This block passes the piston's push to the clamping rollers of a slit valve. Datum is the axis of the 11.98 mm roller pin, which crosses it.

Behind, the 16 mm piston rod shoulders at 21 and has an M10 x 1 stud 13 long. On both sides are the carrier's ears, 48 apart inside. Ahead is the carrier's hub, 11 away when shut. Four springs of 15 mm diameter, on 29 across x 36 up, push between hub and block; shut, each is 30 long and gives about 80 N. A switch striker sits on top at 27.5 up, with screw holes for M3 at 5.5 ahead and 3.5 behind. Finger guards are 31.8 above and 32 below.

The piston pushes or pulls with up to 1.9 kN. The block moves 67.5 mm each stroke, in air at 60 °C. 300 a year.

Everything here is packed round the pin, so I mill one solid block, 47 wide, 55 high and 31 long. It is 7075: light for a moving part, and strong enough to hold the stud's short thread. The width leaves 0.5 mm to each ear, and the front face stops 1 mm short of the hub.

The springs need 30 mm of length with only 11 mm in front of the pin, so they sit in 16 mm bores 29 deep. That leaves a 2 mm floor under 80 N, and 4 mm of wall to the pin's bore. The piston's 1.9 kN on the pin is only about 4 MPa.

The M10 x 1 thread comes in from the rear with a 2 mm relief at its mouth for the stud's run-out. Its drill breaks into the pin bore, but the stud ends 2 mm short of the pin. Two M3 threads on top take the striker.

The part in FreeCAD (millimetres):

```python
"""Crosshead. The origin is on the pin's axis, at mid-width; z points ahead and y up."""

import FreeCAD as App
import Part
from FreeCAD import Vector

EDGE = 0.5
SIDES = (-1, 1)
PITCH = {2: 0.4, 3: 0.5, 4: 0.7, 5: 0.8, 6: 1, 8: 1.25}
CORE = {2: 1.6, 3: 2.5, 4: 3.3, 5: 4.2, 6: 5, 8: 6.8}
BONNET_T = 22
RAIL_END = 5
ROLLER_W = 14
ROLLER_HUB_W = 15
PIN_D = 12
SHOE_L = 24
PIVOT_X = -BONNET_T - RAIL_END - SHOE_L / 2
COLLAR_HOLES = (29, 36)
HUB_W = 76
EAR_GAP = HUB_W - 2 * ROLLER_W
LEVER = 73  # pivot to cam roller
CAM_X = PIVOT_X - LEVER
YOKE_W, YOKE_H, YOKE_FRONT, YOKE_REAR = EAR_GAP + ROLLER_W - ROLLER_HUB_W, 55, 10, 21
SPRING_BORE, SPRING_DEEP = 16, 29
STUB_D = 10
STUD_TAP = 14.5
STUD_CORE = 9
STUD_RUNOUT = 2
STRIKER_X = CAM_X + 5.5
STRIKER_HOLES = (-9, 0)
STRIKER_TAP = 7


def corners(across, up):
    return [(a * across / 2, b * up / 2) for a in SIDES for b in SIDES]


def drilled(shape, d, depth, start, direction):
    return shape.cut(Part.makeCylinder(d / 2, depth, start, direction))


def tapped(shape, m, depth, start, direction):
    shape = drilled(shape, m, depth, start, direction)
    return drilled(shape, CORE[m], depth + 2.5 * PITCH[m], start, direction)


yoke = Part.makeBox(YOKE_W, YOKE_H, YOKE_FRONT + YOKE_REAR, Vector(-YOKE_W / 2, -YOKE_H / 2, -YOKE_REAR))
for x, y in corners(*COLLAR_HOLES):
    yoke = drilled(yoke, SPRING_BORE, SPRING_DEEP, Vector(x, y, YOKE_FRONT), Vector(0, 0, -1))

rear = Vector(0, 0, -YOKE_REAR)
yoke = drilled(yoke, STUB_D + EDGE, STUD_RUNOUT, rear, Vector(0, 0, 1))
yoke = drilled(yoke, STUB_D, STUD_TAP, rear, Vector(0, 0, 1))
yoke = drilled(yoke, STUD_CORE, YOKE_REAR, rear, Vector(0, 0, 1))

yoke = drilled(yoke, PIN_D, YOKE_W + 2, Vector(-YOKE_W / 2 - 1, 0, 0), Vector(1, 0, 0))

for x in STRIKER_HOLES:
    yoke = tapped(yoke, 3, STRIKER_TAP, Vector(0, YOKE_H / 2, STRIKER_X + x - CAM_X), Vector(0, -1, 0))

result = yoke.removeSplitter()
Part.show(result)
```
